When someone tugs a motor's power leads, 30 N on any one of them must end in the rear cover, not in the windings. Three leads, 2.6 mm across their sleeves, leave at 8, 30 and 52° through an arc slot 4 mm wide at radius 15 from the axis, with its end centres at −15 and 75°. Inside the cover a ring-shaped gutter runs from radius 12.3 to 16.9, with the slotted wall as its floor. Each lead is soldered into a brass cup, 2.4 mm outside, 1.8 inside and 5 long, together with a winding wire. The slot should end up closed against dirt. 1,000 motors a year, winding side warm.

A block that is longer than the slot can't be pulled through it, so I fill the gutter with a curved one, 4.4 mm wide and 6 mm high. It bears on the wall inside the slot and beyond both ends, and covers the opening but for a 0.2 mm edge, which its glue closes. PA6-GF30 stands the warmth and moulds these small pockets in one shot.

Each lead's sleeve enters a 2.6 mm hole 1.5 mm deep. Above it a 1 mm ledge narrows to 1.8 mm, which passes the bare core but stops the cup. At 30 N the shear stress in the ledge is 30 / (π × 2.4 × 1) = 4 MPa. The cup stands in a pocket 3.5 mm deep, with 1.5 mm left out for soldering.

Two 3.4 mm pegs drop into the slot's ends and fix the angle. A spare pocket above each peg cores out the thick ends, and the sides have 0.5° of draft.

CAD program (CadQuery, mm):

```python
"""Phase lead relief. A pull on a lead goes through its cup into a ledge, and through the block into the cap's end wall. z = 0 lies on that wall."""

import math
import cadquery as cq

BREAK = 0.2  # chamfer of the pockets' mouths
LEAD_IN = 0.3
LEAD_SLOT_R = 15
LEAD_SLOT_ANGLE, LEAD_SLOT_SWEEP = 30, 90
GUTTER_R, GUTTER_W = 14.6, 4.6  # the gutter inside the rear cover; this block lies in it
DRAFT = 0.5
CUP_D = 2.4
CUP_BORE = 1.8
PHASE_SLEEVE_D = 2.6
LEAD_ANGLES = (8, 30, 52)  # where the phase leads leave the rear face
BLOCK_H, BLOCK_SWEEP, BLOCK_PLAY, CUP_PLAY = 6, 106, 0.2, 0.1  # holds the phase leads' cups and shuts their slot from inside
LEAD_GRIP_L, LEDGE_T = 1.5, 1  # in the block: a lead's sleeve, then the ledge that its cup bears on
BLOCK_PEG_D, BLOCK_PEG_L = 3.4, 1  # in the slot's ends


def polar(r, angle):
    return r * math.cos(math.radians(angle)), r * math.sin(math.radians(angle))


def circle_of(r, angles):
    return [polar(r, a) for a in angles]


def arc_slot(r, width, middle, sweep):
    start, end = middle - sweep / 2, middle + sweep / 2
    inner, outer = r - width / 2, r + width / 2
    return (
        cq.Workplane("XY")
        .moveTo(*polar(outer, start))
        .threePointArc(polar(outer, middle), polar(outer, end))
        .tangentArcPoint(polar(inner, end), relative=False)
        .threePointArc(polar(inner, middle), polar(inner, start))
        .tangentArcPoint(polar(outer, start), relative=False)
        .close()
    )


ends = (LEAD_SLOT_ANGLE - LEAD_SLOT_SWEEP / 2, LEAD_SLOT_ANGLE + LEAD_SLOT_SWEEP / 2)
block = arc_slot(GUTTER_R, GUTTER_W - BLOCK_PLAY, LEAD_SLOT_ANGLE, BLOCK_SWEEP).extrude(BLOCK_H, taper=DRAFT)
pegs = (
    cq.Workplane("XY")
    .pushPoints(circle_of(LEAD_SLOT_R, ends))
    .circle(BLOCK_PEG_D / 2)
    .extrude(-BLOCK_PEG_L)
    .faces("<Z")
    .edges()
    .chamfer(LEAD_IN)
)
block = block.union(pegs)

# Pockets for the cups; two more core out the ends
block = (
    block.copyWorkplane(cq.Workplane("XY", origin=(0, 0, BLOCK_H)))
    .pushPoints(circle_of(GUTTER_R, (*LEAD_ANGLES, *ends)))
    .cskHole(CUP_D + CUP_PLAY, CUP_D + CUP_PLAY + 2 * BREAK, 90, depth=BLOCK_H - LEAD_GRIP_L - LEDGE_T)
)
leads = cq.Workplane("XY").pushPoints(circle_of(GUTTER_R, LEAD_ANGLES))
block = block.cut(leads.circle(PHASE_SLEEVE_D / 2).extrude(LEAD_GRIP_L))
bores = cq.Workplane("XY").pushPoints(circle_of(GUTTER_R, LEAD_ANGLES)).circle(CUP_BORE / 2).extrude(BLOCK_H)
block = block.cut(bores)

result = block
```
